This upright rod guides a carriage on 10 mm bronze bushes and carries the whole column of a positioning arm; 200 are made a year. Measured down from its top end, a clamp block holds it from 0 to 10 mm, the carriage runs from 10 to 134, a second block holds it from 134 to 144, and a 10 mm socket takes it from 144 to 167. Each block has an M4 set screw at the front. In the socket an M5 screw with a 60° point, 2 mm across at its end, comes from the right at 160 mm. It must lock the rod exactly at two settings, this one and one turned 90° anticlockwise seen from above, and, backed off 2 mm, let it turn but not lift out. The carriage's 0.1 mm vernier reads the rod from the front over 80 mm, its zero 27.5 mm down at the top of travel. If the tool jams, bending at the socket reaches 22 N m.

Bushes and a pointed screw both need a hard surface, so the rod is 420 stainless, turned, milled, hardened and ground to 9.97 mm. At the socket's mouth 22 N m gives 32 x 22,000 / (π x 9.97³) = 226 N/mm², which the hardened steel bears easily.

For the lock there is a groove 5.5 mm wide and 9 mm across at 160 mm, with two 60° cone seats in its floor, 90° apart. In a seat the point holds by form and takes out the play. Backed off 2 mm, it still stands in the groove, so the rod turns but can't be pulled out.

A flat 0.3 mm deep runs down the front for the upper 144 mm. The set screws bear on it and key the rod to its blocks. It also carries the scale: 91 ticks at 1 mm, which cover the 80 mm of travel and the vernier's own length. The flat stops at the socket, where the section must be full.

The model, in build123d:

```python
"""Column rod."""

import math
from build123d import *

TICK = 0.15
VERNIER = [0.9 * k for k in range(11)]  # ten divisions in 9 mm read a scale to 0.1
PLAY = 0.03
TRAVEL = 80
GROOVE_W = 5.5
NECK_H = 35
NECK_DEPTH = 23
NECK_LOCK = 19
TURN_RANGE = 90
POINT_ANGLE = 60
SEAT_D = 4
POINT_RUN = 0.5 / math.tan(math.radians(POINT_ANGLE / 2))  # the cone's length for each mm of diameter
SEAT_DEPTH = SEAT_D * POINT_RUN
TURN_SEATS = (-TURN_RANGE, 0)
MAIN_D = 10
BLOCK_T = 10
CROSS = 40
BUSH_FLANGE = 2
TICK_FROM = -1.3
SIGHT_VERNIER = (CROSS - VERNIER[-1]) / 2
FREE = CROSS + 2 * BUSH_FLANGE + TRAVEL
ROD_L = FREE + 2 * BLOCK_T
ROD_FLAT, ROD_GROOVE_D = 0.3, 9
FRONT = (0, -1, 0)
HANGING = (Align.CENTER, Align.CENTER, Align.MAX)
CUT = Mode.SUBTRACT


def facing(normal, *points):
    """Places on a face that looks along normal."""
    return Locations(*[Plane(p, z_dir=normal).location for p in points])


def block(x0, x1, y0, y1, z0, z1, mode=Mode.ADD):
    with Locations((x0, y0, z0)):
        Box(x1 - x0, y1 - y0, z1 - z0, align=Align.MIN, mode=mode)


def outline(plane, *corners):
    """A polygon on plane; a corner's third number is its radius."""
    if sum(a[0] * b[1] - a[1] * b[0] for a, b in zip(corners, corners[1:] + corners[:1])) < 0:
        corners = corners[::-1]
    with BuildSketch(plane) as sketch:
        Polygon(*[c[:2] for c in corners], align=None)
        for c in corners:
            if len(c) > 2:
                fillet(sketch.vertices().sort_by_distance((*c[:2], 0))[0], c[2])
    return sketch.sketch


def profile(*corners):
    """A half section in (radius, z), to revolve about z; a corner's third number is its chamfer."""
    points = []
    for before, c, after in zip(corners[-1:] + corners[:-1], corners, corners[1:] + corners[:1]):
        at = Vector(*c[:2])
        points += [at + (Vector(*p[:2]) - at).normalized() * c[2] for p in (before, after)] if len(c) > 2 else [at]
    return outline(Plane.XZ, *[(p.X, p.Y) for p in points])


def engrave(marks):
    """V-cut ticks: (start, end, the face's normal, depth)."""
    cuts = []
    for start, end, normal, depth in marks:
        run, rise = Vector(end) - Vector(start), depth + 0.1
        place = Plane(Vector(start) + Vector(normal) * 0.1, x_dir=run, z_dir=Vector(normal).cross(run)).location
        cuts.append(place * Pos(-rise, 0, -rise) * Solid.make_wedge(run.length + 2 * rise, rise, 2 * rise, rise, rise, run.length + rise, rise))
    add(cuts, mode=CUT)


def rank(k):
    """0 for a plain tick, 1 for every fifth, 2 for every tenth."""
    return (k % 5 == 0) + (k % 10 == 0)


def polar(r, degrees):
    return r * math.cos(math.radians(degrees)), r * math.sin(math.radians(degrees))


def cone_seats(floor, z, angles):
    """The seats of a lock screw's point, in the floor of a groove about z."""
    for a in angles:
        with facing((*polar(1, a), 0), (*polar(floor / 2, a), z)):
            Cone(0, SEAT_D / 2, SEAT_DEPTH, align=HANGING, mode=CUT)


def rod_marks():
    y, z = ROD_FLAT - MAIN_D / 2, -BLOCK_T - BUSH_FLANGE - SIGHT_VERNIER
    return [((TICK_FROM, y, z - k), (0.7 * rank(k) - 0.1, y, z - k), FRONT, TICK) for k in range(TRAVEL + 11)]


ROD_GROOVE_Z = NECK_LOCK - NECK_H - ROD_L
length = ROD_L + NECK_DEPTH

r = MAIN_D / 2 - PLAY / 2
with BuildPart() as rod:
    revolve(profile((0, 0), (r, 0, 0.5), (r, -length, 0.5), (0, -length)), Axis.Z)
    if length > ROD_L:
        low, high = ROD_GROOVE_Z - GROOVE_W / 2, ROD_GROOVE_Z + GROOVE_W / 2
        revolve(profile((ROD_GROOVE_D / 2, low), (MAIN_D, low), (MAIN_D, high), (ROD_GROOVE_D / 2, high)), Axis.Z, mode=CUT)
        cone_seats(ROD_GROOVE_D, ROD_GROOVE_Z, TURN_SEATS)
    block(-r, r, -MAIN_D, ROD_FLAT - MAIN_D / 2, -ROD_L, 0, CUT)  # a flat for the scale
    engrave(rod_marks())

result = rod.part
```
